Design one half of the beam by which a fork truck lifts a 1,300 kg welding cell. A beam runs across the front and another across the rear, each made of two like halves that meet over the centre line of the legs; 480 halves are needed a year. From the middle of the cell, the legs' inner faces are at 560 mm to each side; the legs are 80 mm deep, and their lower ends stand 10 mm above the floor. Two forks, each 160 mm wide and 70 mm high, pass under the beam and push it up with 6.4 kN in all; the cell's weight is uneven, so one leg presses down with up to 3.7 kN. The joints to the legs can be made rigid.

Each half is an angle of 4 mm S235, 1,120 mm long, with a 122 mm upright side and a 40 mm top. Two of them, welded along the top, make a channel as deep as the 80 mm legs. The fork openings are laser-cut in the flat, and a single bend finishes the piece.

The openings are 220 mm wide, centred 190 mm from the middle, and 82 mm high. That leaves 30 mm beside each fork and, with the 10 mm under the beam, 22 mm above it. They are open at the bottom, so the forks roll in along the floor. Their upper corners have a 6 mm radius.

Only 40 mm of depth remains above an opening, about 3.2 cm³ for the pair. With hinged ends, the leg's 3.7 kN at 370 mm from the fork would make about 420 MPa there. The beam therefore depends on rigid welds at the legs, and a proof lift must confirm them.

The part in build123d (millimetres):

```python
"""Fork beam. Two of these angles, welded along the top, make the channel for a fork lift.
x runs from the middle of the cell, y from the centre line of the legs, and z from the beam's lower edge, 10 mm above the floor."""

import math
from types import SimpleNamespace as Sizes
from build123d import *

LEG = 80
LEG_X = 600
FORK = Sizes(high=122, sheet=4, wide=220, clear=82, x=190)
Z = Vector(0, 0, 1)
CUT = Mode.SUBTRACT


def polar(r, degrees, z=0.0, at=(0, 0)):
    return Vector(at[0] + r * math.cos(math.radians(degrees)), at[1] + r * math.sin(math.radians(degrees)), z)


def band(corners):
    """An outline drawn like a belt round corners (x, y, radius), counter-clockwise; a negative radius is hollow."""
    if len(corners) == 1:
        return Face(Wire.make_circle(corners[0][2], Plane((*corners[0][:2], 0))))
    pairs = list(zip(corners, corners[1:] + corners[:1]))
    out = [math.degrees(math.atan2(b[1] - a[1], b[0] - a[0]) - math.acos((a[2] - b[2]) / math.dist(a[:2], b[:2]))) for a, b in pairs]
    edges = []
    for k, (a, b) in enumerate(pairs):
        sweep = (out[k] - out[k - 1]) % 360 - 360 * (a[2] < 0)
        if a[2]:
            edges.append(Edge.make_three_point_arc(*(polar(a[2], out[k - 1] + sweep * f, at=a) for f in (0, 0.5, 1))))
        edges.append(Edge.make_line(polar(a[2], out[k], at=a), polar(b[2], out[k], at=b)))
    return Face(Wire(edges))


def oblong(x0, x1, y0, y1, r=0):
    return [(x0 + r, y0 + r, r), (x1 - r, y0 + r, r), (x1 - r, y1 - r, r), (x0 + r, y1 - r, r)]


def slab(corners, z0, z1, on=Plane.XY, draft=0, mode=Mode.ADD):
    """Extrudes an outline from z0 to z1, narrowing by its draft."""
    on = on.offset(z0)
    if z1 < z0:
        on, corners = Plane(on.origin, on.x_dir, -on.z_dir), [(x, -y, r) for x, y, r in corners[::-1]]
    return add(on * extrude(band(corners), abs(z1 - z0), Z, taper=draft, mode=Mode.PRIVATE), mode=mode)


def fold(points, thick, start, end, axis, radius=None):
    """Bent sheet from start to end along an axis. points trace its outside in the other two coordinates, turning left."""
    on = {"x": Plane.YZ, "y": Plane.XZ, "z": Plane.XY}[axis]
    start, end = (-start, -end) if axis == "y" else (start, end)
    points, radius = [Vector(p) for p in points], radius or thick
    lefts = [Z.cross(b - a).normalized() for a, b in zip(points, points[1:])]
    sides = []
    for inset in (0, thick):
        edges, here = [], points[0] + lefts[0] * inset
        for corner, a, b in zip(points[1:], lefts, lefts[1:]):
            turn = math.copysign(1, a.cross(b).Z)
            r = radius + (thick - inset if turn > 0 else inset)
            middle = corner + (a + b) / (1 + a.dot(b)) * (inset + turn * r)
            arc = [middle - n * turn * r for n in (a, (a + b).normalized(), b)]
            edges += [Edge.make_line(here, arc[0]), Edge.make_three_point_arc(*arc)]
            here = arc[2]
        sides += [*edges, Edge.make_line(here, points[-1] + lefts[-1] * inset)]
    ends = [Edge.make_line(points[k], points[k] + lefts[k] * thick) for k in (0, -1)]
    return extrude(on.offset(start) * Face(Wire(sides + ends)), abs(end - start), on.z_dir * math.copysign(1, end - start))


LEG_IN = LEG_X - LEG / 2

with BuildPart() as p:
    fold([(LEG / 2, 0), (LEG / 2, FORK.high), (0, FORK.high)], FORK.sheet, -LEG_IN, LEG_IN, "x", 5)
    for x in (-FORK.x, FORK.x):
        slab(oblong(x - FORK.wide / 2, x + FORK.wide / 2, -20, FORK.clear, 6), -LEG, LEG, Plane.XZ, mode=CUT)

result = p.part
```
